A charged closing spring is held by a latch that props a roller on the ratchet wheel, and a 40 N solenoid, on an arm about as long as the latch, must be able to draw the latch off. The roller's axis lies 22 mm from the camshaft's, next to a spacer of 26 mm across on that shaft, and the roller runs on a needle bush of 8 x 12 x 8 mm, on a stud that leaves 8.2 mm between wheel and head; the latch is 8 mm thick and its end is cut to suit the roller's radius. The latch presses with 320 N for as long as the spring waits, and takes a knock each time it is charged; 1,500 are needed a year, for 10,000 operations at -25 to +40 °C.

The latch has to leave under load with only 40 N to move it. If it slid on a fixed pin, friction alone would be about 0.15 x 320 N = 48 N, and the solenoid would fail. A roller on needles removes most of that.

It is a plain ring, 16 mm outside and 12 mm inside. The bore holds the needle bush by a press fit, which needs a firm wall: 2 mm here. The spacer beside it allows a radius of at most 22 - 13 = 9 mm, so a radius of 8 mm leaves 1 mm free. At 8 mm long, the ring is as wide as its bush and keeps 0.2 mm of play on the stud.

The latch touches the ring along one line, always with the same force and with a knock at each charging. Soft steel would dent there. I turn the ring from 16MnCr5, case-harden it and grind it inside and out, so bore and track run true. The rims are chamfered by 0.5 mm.

The part in OpenSCAD (millimetres):

```openscad
// Closing roller.

$fn = 96;

STUD_D = 8;
NEEDLE_WALL = 2;
CLOSE_ROLLER_D = 16;
LEVER_T = 8;

outside = CLOSE_ROLLER_D;
inside = STUD_D + 2 * NEEDLE_WALL;
length = LEVER_T;
edge = 0.5;

// Half section of the roller, with the outer rims chamfered at both ends.
rotate_extrude()
    polygon([
        [inside / 2, 0],
        [outside / 2 - edge, 0],
        [outside / 2, edge],
        [outside / 2, length - edge],
        [outside / 2 - edge, length],
        [inside / 2, length]
    ]);
```
